Inside a robot hand's little finger, this link passes the bend of the middle joint on to the tip. It turns on two parallel 2 mm steel pins, 33.3 mm apart, in a channel 6.6 mm wide. The finger's elastic return band, 1.5 × 1 mm in section, also starts from it: the band's end sits on the link's back, 3.2 mm from the first pin's axis, and pulls toward the second pin with up to 9 N. It must come off by hand. At motor stall, with the finger half curled, the second pin pulls with about 22 N. The build needs 40 a year.

A bar with two eyes carries the pull, and an open hook on its back takes the band, so no extra pin is needed and the band lifts off.

The hook is a rounded post, 2.6 × 2 mm, that leans 30° against the band's pull and keeps the loop at its foot. The link is printed lying down, so the post stands across the layers. With the band's 9 N less than 1 mm above the bar, it sees about 5 MPa.

Band and second pin pull the same way, so the first pin holds about 31 N. The waist beside it is 3 mm wide and 2.8 mm thick: 31 / 8.4 = 3.7 MPa, along the layers. The band pulls 2.1 mm above the bar's middle, so it also bends the waist, by at most 9 × 2.1 / (3 × 2.8² / 6) = 4.8 MPa. Together that is up to 8.5 MPa. From there the bar widens to 6 mm, the width of the eyes, which leaves 0.3 mm a side in the channel.

Solid PETG is enough at these stresses. Both eyes are drilled to 2.05 mm to run on their pins.

The part in FreeCAD (millimetres):

```python
"""Little tip link."""

import math
import FreeCAD as App
import Part
from FreeCAD import Vector

RUNNING = 2.05
PLAY = 0.3
CHANNEL = 3.3
EYE_R, LINK_W, LINK_H = 2.2, (4, 3), 2.8
BAND = (1.5, 1)
BAND_THINS = 0.9
POST = (2.6, 2)
POST_LEAN = 30
LENGTHS = (43, 31.5, 24.5)
ANCHORS = ((4.6, 37), (4.6, 37))
CRANKS = ((5.1, 45), (6, 45))
POSE = (1, 11, 4)
POST_Z = 3.2
X = Vector(1, 0, 0)


def polar(r, degrees):
    """y, z of a point that lies so many degrees from a segment's axis toward its back."""
    return r * math.sin(math.radians(degrees)), r * math.cos(math.radians(degrees))


def flexed(point, degrees):
    c, s = math.cos(math.radians(degrees)), math.sin(math.radians(degrees))
    return point[0] * c - point[1] * s, point[0] * s + point[1] * c


def drill(shape, y, z, d, half):
    """A pin's hole along x, from -half to half."""
    return shape.cut(Part.makeCylinder(d / 2, 2 * half, Vector(-half, y, z), X))


def lead_in(shape, y, z, d, half, size=0.3):
    for side in (-1, 1):
        cone = Part.makeCone(d / 2 + size, d / 2 - size, 2 * size, Vector(side * half, y, z), X * -side)
        shape = shape.cut(cone)
    return shape


def link_ends(k, first, second):
    """y, z of link k's anchor and crank pin in the segment that it runs through, at the angles of that segment's two hinges."""
    anchor = flexed(polar(*ANCHORS[k]), -first)
    crank = flexed(polar(CRANKS[k][0], -CRANKS[k][1]), second)
    return anchor, (crank[0], crank[1] + LENGTHS[k])


def link_length(k):
    return math.dist(*link_ends(k, *POSE[k:k + 2]))


def link_profile(length, x):
    """The bar and its two round eyes, in y, z at x."""
    h = LINK_H / 2
    reach = math.sqrt(EYE_R ** 2 - h ** 2)
    a, b = Vector(x, -h, reach), Vector(x, h, reach)
    c, d = Vector(x, h, length - reach), Vector(x, -h, length - reach)
    return Part.Face(Part.Wire([
        Part.Arc(a, Vector(x, 0, -EYE_R), b).toShape(),
        Part.LineSegment(b, c).toShape(),
        Part.Arc(c, Vector(x, 0, length + EYE_R), d).toShape(),
        Part.LineSegment(d, a).toShape(),
    ]))


def rounded_rectangle(width, long, radius, centre):
    """A face in x, z around centre."""
    arcs = []
    for i, (sx, sz) in enumerate(((1, 1), (-1, 1), (-1, -1), (1, -1))):
        corner = centre + Vector(sx * (width / 2 - radius), 0, sz * (long / 2 - radius))
        angles = [math.radians(90 * i + turn) for turn in (0, 45, 90)]
        arcs.append([corner + Vector(radius * math.cos(t), 0, radius * math.sin(t)) for t in angles])
    edges = []
    for i, points in enumerate(arcs):
        edges.append(Part.Arc(*points).toShape())
        edges.append(Part.LineSegment(points[2], arcs[(i + 1) % 4][0]).toShape())
    return Part.Face(Part.Wire(edges))


def band_post(y, z, pull):
    """An open hook that stands on y and leans away from the band, whose end lies at z and pulls toward +z (1) or -z (-1)."""
    (width, long), (high, thick) = POST, (size * BAND_THINS for size in BAND)
    centre = Vector(0, y - 0.4, z + pull * (thick / 2 + long / 2 + 0.7))
    foot = rounded_rectangle(width, long, long / 2 - 0.1, centre)
    rise = high + 1.2
    return foot.extrude(Vector(0, rise, -pull * rise * math.tan(math.radians(POST_LEAN))))


k = 1

length, wide = link_length(k), CHANNEL - PLAY
part = link_profile(length, -wide).extrude(Vector(2 * wide, 0, 0))

edge = [(wide, -3), (wide, EYE_R), (LINK_W[k] / 2, EYE_R + 1.5), (LINK_W[k] / 2, length * 0.3), (wide, length * 0.66), (wide, length + 3)]
points = [Vector(x, -3, z) for x, z in edge + [(-x, z) for x, z in edge[::-1]]]
outline = Part.Face(Part.makePolygon(points + points[:1]))
part = part.common(outline.extrude(Vector(0, 6, 0)))

part = part.fuse(band_post(LINK_H / 2, POST_Z, 1)).removeSplitter()

for z in (0, length):
    part = drill(part, 0, z, RUNNING, wide)
    part = lead_in(part, 0, z, RUNNING, wide, 0.2)

result = part.removeSplitter()
Part.show(result)
```
